We need the floor of the engine bay in our cargo drone. It must keep burning or leaking fuel, oil and coolant away from the cargo and batteries below, and lead them to two overboard hoses of 10 mm.

Datum: the centreline and the front face of the bay's aft frame. The front frame stands 611 mm ahead of it. Two 30 mm wide beams run underneath, 250 mm to each side. Four rubber mounts with M8 screws carry the engine and generator (91 kg) over the beams, 280 and 550 mm forward. A 1.1 kg fan stands 530 mm to port, 465 forward, on M5 screws at 40 x 150 mm. A 1.9 kg fuel pump stands 255 mm to starboard, 95 forward, on two M5 screws across the corners of 140 x 60 mm. The removable roof's inner faces are about 622 mm out at the front and 632 at the back, and must seal against your part. Below, cargo reaches 400 mm out and battery shelves begin at 415. The packs on them reach up to 21 mm below your part.

Build rate: 60 a year.

This is a fire floor first and a shelf second. The engine's weight goes through its mounts straight into the two beams, with the floor only clamped between, so 0.6 mm stainless 304 is enough there.

I cut the sheet flat and fold up the port and starboard sides by 15 mm, with a 1 mm inside radius. The lips hold spills in, stiffen the free edges and give the roof's seal something to sit on. At 1,240 mm over the lips the tray clears the roof by about 2 mm at the front and 12 at the back, and the seal takes up the difference. The length is 610 mm, half a millimetre short of each frame, for sealant.

The two 10 mm drains lie 407.5 mm off centre, so their hoses drop between cargo and battery shelves, with 2.5 mm on either side. The 0.6 mm edge of a plain hole can't hold a hose, and burning fuel could then run down beside the packs. So a flanged stainless spigot is welded under each drain, 20 mm long and 7 mm outside. A hose of 7 mm bore and 10 mm outside is clipped on, with the clip's ear turned fore or aft, out of the narrow gap.

Outside the beams the thin sheet reaches another 355 mm, and the fan stands on it there. Held at the beam alone, it would sag about 30 mm under the fan's 11 N, and nearly as far to starboard under its own weight, but the battery packs lie only 21 mm below. The sealant at the frames can't be counted on to carry it. So a stainless angle of 15 x 15 x 1.5 mm is spot-welded under the sheet on each side, 530 mm out, between the fan's two rows of screws. It gives about 0.3 mm at most under the fan and stays 6 mm clear of the packs. A plate across each of its ends is screwed to the frame with an M4 x 6, over a 0.5 mm shim. I ask the frames' designer for two tapped M4 holes in each frame, 530 mm to either side and 8 mm below the sheet's underside. The fan on its thin sheet still needs a vibration test, and nobody should lean on it.

With spigots and angles underneath, the tray goes in from the side above the beams and is then let down. The heat-shield screws that stand out of both frames 20 mm above the floor must therefore go in after it.

The part in CadQuery (millimetres):

```python
"""Engine deck. x runs to port from the centreline, y aft from 5 mm behind the aft frame's front face, z up from the sheet's underside."""

import cadquery as cq

CLEAR = {3: 3.4, 4: 4.5, 5: 5.5, 6: 6.6, 8: 9, 10: 11}
SIDES = (1, -1)  # port, starboard
ROOF_SEAM = -3
FRAME = 4
DOOR_FRAME = -616
WING_FRAME = ROOF_SEAM + FRAME / 2
DECK_BEAM_X = 250
TRAY = 0.6
TRAY_WIDTH = 1240
TRAY_LIP = 15
TRAY_BEND = 1
TRAY_DRAIN = (407.5, -30)
FAN_AT = (530, -470)
FAN_PITCH = (40, 150)
DRAIN = 10
TRAY_SPIGOT, SPIGOT_FLANGE = (7, 6, 20), (20, 1)  # welded under each drain, for a hose of 7 x 10: outside, bore, length; the flange's diameter and thickness
TRAY_RAIL = (15, 1.5, 530, 8)  # an angle welded under each side: leg, thickness, distance off the middle, and how far its screws lie under the sheet
FUEL_PUMP = ((180, 100, 90), (140, 60), 5, [(-255, -100)])  # a box on the engine's deck, screwed from below: size, pitch, screw, at
CRANK = cq.Vector(-110, -420, 1560)
MOUNT_Y = (CRANK.y - 135, CRANK.y + 135)


def both(x, y):
    return [(x, y), (-x, y)]


def corners(pitch, centre=(0, 0)):
    return [(centre[0] + i * pitch[0] / 2, centre[1] + j * pitch[1] / 2) for i in SIDES for j in SIDES]


FRONT_BAY, FRONT_BAY_Y = WING_FRAME - FRAME - DOOR_FRAME, (WING_FRAME - FRAME + DOOR_FRAME) / 2  # between its two frames


def unit_screws(unit):
    """Four under a large box, two across the corners under a small one."""
    size, pitch, screw, places = unit
    return [p for at in places for p in corners(pitch, at)[::1 if screw > 5 else 3]]


TRAY_LENGTH, FAN_SCREWS = FRONT_BAY - 1, corners(FAN_PITCH, FAN_AT)

inside = (
    cq.Workplane("XY", origin=(0, FRONT_BAY_Y, TRAY))
    .rect(TRAY_WIDTH - 2 * TRAY, TRAY_LENGTH)
    .extrude(TRAY_LIP)
    .edges("|Y and <Z")
    .fillet(TRAY_BEND)
)
tray = (
    cq.Workplane("XY", origin=(0, FRONT_BAY_Y, 0))
    .rect(TRAY_WIDTH, TRAY_LENGTH)
    .extrude(TRAY_LIP)
    .edges("|Y and <Z")
    .fillet(TRAY_BEND + TRAY)
    .cut(inside)
)
top = cq.Workplane("XY", origin=(0, 0, TRAY_LIP))
tray = (
    tray.copyWorkplane(top)
    .pushPoints([p for y in MOUNT_Y for p in both(DECK_BEAM_X, y)])
    .hole(CLEAR[8])
    .copyWorkplane(top)
    .pushPoints(unit_screws(FUEL_PUMP) + FAN_SCREWS)
    .hole(CLEAR[5])
    .copyWorkplane(top)
    .pushPoints(both(*TRAY_DRAIN))
    .hole(DRAIN)
)

# The rails, each with a plate across both ends that is screwed to the frame
leg, wall, rail_x, screw_z = TRAY_RAIL
rails = both(rail_x, FRONT_BAY_Y)
hollows = (
    cq.Workplane("XY", origin=(wall / 2, 0, -wall))
    .pushPoints(rails)
    .rect(leg - wall, TRAY_LENGTH - 2 * wall)
    .extrude(-leg)
)
screws = (
    cq.Workplane("XZ", origin=(0, FRONT_BAY_Y, 0))
    .pushPoints(both(rail_x, -screw_z))
    .circle(CLEAR[4] / 2)
    .extrude(TRAY_LENGTH / 2 + 1, both=True)
)
angles = cq.Workplane("XY").pushPoints(rails).rect(leg, TRAY_LENGTH).extrude(-leg).cut(hollows).cut(screws)

# The drains' spigots
drains = cq.Workplane("XY").pushPoints(both(*TRAY_DRAIN))
spigots = (
    drains.circle(SPIGOT_FLANGE[0] / 2)
    .extrude(-SPIGOT_FLANGE[1])
    .union(drains.circle(TRAY_SPIGOT[0] / 2).extrude(-TRAY_SPIGOT[2], combine=False))
    .cut(drains.circle(TRAY_SPIGOT[1] / 2).extrude(-TRAY_SPIGOT[2], combine=False))
)

result = tray.union(angles).union(spigots)
```
